For the underside of a press handle's grip we need a shell for the fingers to pull on. It should keep the hand from slipping off either end.

Datum: the grip's front end, mid-width, on the plane through the handle's two legs. These are 6 mm rods at y ±12 with inner notches 5 mm long and 1 mm deep at x 120. Length is 141 mm. The upper shell, moulded in PA6, meets you on that plane. It is 18 mm wide there, between the legs, and its lips reach over them to a width of 23 mm. It has a rebate running right round: 137.6 × 15.6 mm for the first 0.8 mm, then narrowing at 45° to 136.8 × 14.8 mm, 2.9 mm deep in all. The joint must be permanent and keep water out.

On one of the two handles you face the other grip, so don't go beyond 12 mm from the plane. The load is 150 N from the fingers. It's washed hot in lye. Two per press, 80,000 a year.

Fingers need a slim middle and something to stop against. The shell is 7.5 mm deep along the middle and swells to 11 mm at both ends, with 11 mm long ramps rounded at 12 mm. Between the ramps about 86 mm stays level, room for a hand.

It is moulded in PA6 in a two-plate tool. The seam lies on the legs' centres, so the quarter-round grooves and the key halves, which fill the notches with 0.3 mm of play, release without slides.

A tongue 1.2 mm thick and 2.4 mm high runs unbroken round the hollow. It enters the rebate with 0.1 mm of clearance, then meets 0.3 mm of interference a side. Ultrasonic welding melts that overlap into a closed shear joint, which seals the hollow and shuts the grip on the legs.

The skin under the fingers is 2.5 mm thick, and six cross ribs of 1.3 mm carry the pull without a thicker skin. The flanks beside the grooves are still about 4.5 mm thick, nearly twice the skin, and can sink. The tool must be gated into them at one end, and the pressure held until they set.

The part in CadQuery (millimetres):

```python
"""Grip base."""

from math import radians, tan
import cadquery as cq

DRAFT = 1
ROD_D = 6
LEG_Y = 12
GRIP_L, GRIP_W, GRIP_LEAN, GRIP_R = 141, 22, 17, 2.5
GRIP_CROWN = 0.6
GRIP_BASE = 7.5
GRIP_BULGE = 11
BULGE_L, BULGE_RAMP, BULGE_R, END_SLANT, END_DRAFT = 12, 11, 12, 5.5, 0.8
BAND_W, BAND_H, BAND_R, LEDGE = 23, 3.6, 0.3, 0.5  # a band round the seam, whose lips reach over the legs
KEY_X, KEY_L, KEY_DEPTH, KEY_R = 120, 5, 1, 0.5  # a notch inside each leg keys the grip, where the leg hardly bends
KEY_W = 2 * (LEG_Y + KEY_DEPTH) - ROD_D
GROOVE_PLAY, KEY_PLAY = 0.1, 0.3
GRIP_WALL, ROOM_W, ROOM_LEAN, ROOM_R, GRIP_RIB, GRIP_RIBS = 2.5, 13, 3, 1, 1.3, 6
TONGUE_W = 1.2
TONGUE_H = 2.4


def key_section(play=0):
    """It reaches across the gap between the legs, into the notch of each."""
    key = cq.Sketch().rect(KEY_L - play, KEY_W - play).vertices().fillet(KEY_R)
    return cq.Workplane("XY", origin=(KEY_X, 0, 0)).placeSketch(key)


def grip_side(rise, inset=0):
    """Side view of a grip's shell, from the corners between its two ends."""
    corners = [(LEDGE, -GRIP_BASE), (LEDGE, BAND_H), *rise, (GRIP_L - LEDGE, BAND_H), (GRIP_L - LEDGE, -GRIP_BASE)]
    bends = cq.selectors.BoxSelector((END_SLANT, 0, -1), (GRIP_L - 1.5 * END_SLANT, GRIP_BULGE + 1, 1))
    side = cq.Sketch().polygon([*corners, corners[0]]).vertices(bends).fillet(BULGE_R).reset()
    if inset:
        side = side.wires().offset(-inset, mode="i").reset()
    return side


def grip_bar(side, width, lean, foot, height, radius):
    """The side view, cut by a leaning and crowned end view, and rounded."""
    shoulder_y = width / 2 - (height - foot) * tan(radians(lean))
    shoulder_z = height - GRIP_CROWN
    end_view = (
        cq.Workplane("YZ")
        .moveTo(-shoulder_y, shoulder_z)
        .lineTo(-width / 2, foot)
        .lineTo(width / 2, foot)
        .lineTo(shoulder_y, shoulder_z)
        .threePointArc((0, height), (-shoulder_y, shoulder_z))
        .close()
        .extrude(GRIP_L)
    )

    def is_ramp(edge):
        """An edge straight across the grip, between its ends."""
        across = edge.BoundingBox().xlen < 0.01
        return across and 1.5 * END_SLANT < edge.Center().x < GRIP_L - 1.5 * END_SLANT

    return (
        cq.Workplane("XZ", origin=(0, width, 0))
        .placeSketch(side)
        .extrude(2 * width)
        .intersect(end_view)
        .edges()
        .filter(lambda e: e.Center().z > foot + 0.1 and not is_ramp(e))
        .fillet(radius)
    )


def grip_mouth(wider=0):
    """Plan of the room at the seam."""
    mouth = (
        cq.Sketch()
        .rect(GRIP_L - 2 * (LEDGE + GRIP_WALL - wider), ROOM_W + 2 * wider)
        .vertices()
        .fillet(ROOM_R + wider)
    )
    return cq.Workplane("XY", origin=(GRIP_L / 2, 0, 0)).placeSketch(mouth)


def grip_room(rise, height, rim_z):
    """The hollow of a shell from its rim, crossed by ribs."""
    ribs = (
        cq.Workplane("XY", origin=(GRIP_L / 2, 0, rim_z))
        .rarray(GRIP_L / (GRIP_RIBS + 1), 1, GRIP_RIBS, 1)
        .rect(GRIP_RIB, GRIP_W)
        .extrude(height - rim_z, taper=-DRAFT / 2)
    )
    room = grip_bar(grip_side(rise, GRIP_WALL), ROOM_W, ROOM_LEAN, rim_z, height - GRIP_WALL, ROOM_R)
    return room.cut(ribs)


def grip_grooves():
    """The room of the two legs, less the keys."""
    return (
        cq.Workplane("YZ")
        .pushPoints([(side * (LEG_Y + GROOVE_PLAY / 2), 0) for side in (-1, 1)])
        .circle((ROD_D + GROOVE_PLAY) / 2)
        .extrude(GRIP_L)
        .cut(key_section(KEY_PLAY).extrude(ROD_D, both=True))
    )


def grip_blank(rise, height):
    """A solid half of a grip, outside up."""
    band = cq.Sketch().rect(GRIP_L, BAND_W).vertices().fillet(GRIP_R)
    return (
        cq.Workplane("XY", origin=(GRIP_L / 2, 0, 0))
        .placeSketch(band)
        .extrude(BAND_H, taper=DRAFT)
        .faces(">Z")
        .edges()
        .fillet(BAND_R)
        .union(grip_bar(grip_side(rise), GRIP_W, GRIP_LEAN, BAND_H, height, GRIP_R))
        .cut(grip_grooves())
    )


front = [(END_DRAFT, GRIP_BULGE), (BULGE_L, GRIP_BULGE), (BULGE_L + BULGE_RAMP, GRIP_BASE)]
rise = front + [(GRIP_L - END_SLANT - x, z) for x, z in front[::-1]]
height = GRIP_BULGE + 2 * GRIP_CROWN
base = (
    grip_blank(rise, height)
    .union(grip_mouth(TONGUE_W).extrude(-TONGUE_H))
    .cut(grip_room(rise, height, -TONGUE_H))
)

result = base
```
